To grip a 14 mm motor shaft, this collar squeezes a steel sleeve, 15.985 mm outside and 11.5 mm long, that has a 2 mm slit at the top and, 5 mm from its open end, a 2.7 mm hole at the bottom for a locating pin. The joint must carry 4.45 N m both ways and turns at up to 6,000 rpm inside a 40 mm bore, so it must be balanced, slits included. A fitter tightens it with a hex key through a 10 mm side hole whose axis crosses the sleeve at right angles, 11 mm above the shaft's axis and level with the pin hole; 3,000 a year.

One crosswise M4 screw on the key's line closes the collar. At 4 kN it grips with 0.12 x π x 14 x 4,000 = 21 N m, less what bends collar and sleeve. That is well above 4.45 N m, so C45 turned from bar is enough.

The ring is 32 mm outside, 16 mm in the bore and 10 mm wide, level with the sleeve's end, and clears the housing bore by 4 mm. Its 1.5 mm slit stands over the sleeve's slit. The screw head sits in an open seat 5 mm from the middle, and the thread is in the other half. The head's edge stands 0.9 mm outside the ring and clears the housing bore by 3 mm. Between screw hole and bore 0.75 mm remains.

A 2.5 mm pin pressed in opposite the slit reaches into the sleeve's hole. It keeps the two slits in line and the collar in place while the screw is slack. Slit and head seat take metal from one side, so two flats, 13.7 and 15.1 mm from the axis, balance them.

The model, in FreeCAD:

```python
"""Clamp collar, built about z, the shaft's axis, with y up. A pin, pressed flush with its spot face, keeps it on the sleeve and its slit over the sleeve's. Two flats balance it."""

import FreeCAD as App
import Part
from FreeCAD import Vector

SEAT_FIT = 0.015
LEAD = 0.5  # lead-in chamfer
CLEARANCE = {2: 2.4, 3: 3.4, 4: 4.5, 5: 5.5}
CLAMP_W = 10
SLEEVE_D = 16
CLAMP_D = 32
CLAMP_SLIT = 1.5
CLAMP_SEAT = 5
CLAMP_SINK_D = 7.5
SMALL_PIN_D = 2.5
CLAMP_SPOT_D = 5
CLAMP_SPOT = 2.8
CLAMP_BACK_FLAT, CLAMP_SIDE_FLAT = 13.7, 15.1  # from the axis; they balance the slits and the screw's seat
ACCESS_Y = 11


def contour(d, chamfer):
    """The points of a turned outside or bore, with its chamfers; a bore's chamfer is negative."""
    r, c = d / 2, abs(chamfer)
    return [
        Vector(r - chamfer, 0, 0),
        Vector(r, 0, c),
        Vector(r, 0, CLAMP_W - c),
        Vector(r - chamfer, 0, CLAMP_W),
    ]


def drill(part, place, direction, d, depth):
    """A flat hole that goes into the part from a place."""
    return part.cut(Part.makeCylinder(d / 2, depth, place, direction))


outer = contour(CLAMP_D, LEAD)
inner = contour(SLEEVE_D, -0.3)
section = Part.Face(Part.makePolygon(outer + inner[::-1] + outer[:1]))
collar = section.revolve(Vector(0, 0, 0), Vector(0, 0, 1), 360)
collar = collar.cut(Part.makeBox(CLAMP_SLIT, CLAMP_D, CLAMP_W, Vector(-CLAMP_SLIT / 2, 0, 0)))

# open seat for the screw's head
seat_end = Vector(-CLAMP_SEAT, ACCESS_Y, CLAMP_W / 2)
seat = Part.makeCylinder(CLAMP_SINK_D / 2, CLAMP_D, seat_end, Vector(-1, 0, 0))
seat = seat.fuse(Part.makeBox(
    CLAMP_D, CLAMP_D / 2, CLAMP_SINK_D,
    Vector(-CLAMP_SEAT - CLAMP_D, ACCESS_Y, (CLAMP_W - CLAMP_SINK_D) / 2),
))
collar = collar.cut(seat.removeSplitter())

across = Vector(-CLAMP_D / 2, ACCESS_Y, CLAMP_W / 2)
collar = drill(collar, across, Vector(1, 0, 0), CLEARANCE[4], CLAMP_D / 2)
collar = drill(collar, across, Vector(1, 0, 0), 4, CLAMP_D)

collar = collar.common(Part.makeBox(
    2 * CLAMP_D, 2 * CLAMP_D, CLAMP_W,
    Vector(CLAMP_SIDE_FLAT - 2 * CLAMP_D, -CLAMP_BACK_FLAT, 0),
))

back = Vector(0, -CLAMP_D / 2, CLAMP_W / 2)
collar = drill(collar, back, Vector(0, 1, 0), CLAMP_SPOT_D, CLAMP_SPOT)
collar = drill(collar, back, Vector(0, 1, 0), SMALL_PIN_D - SEAT_FIT, CLAMP_D / 2)

result = collar.removeSplitter()
Part.show(result)
```
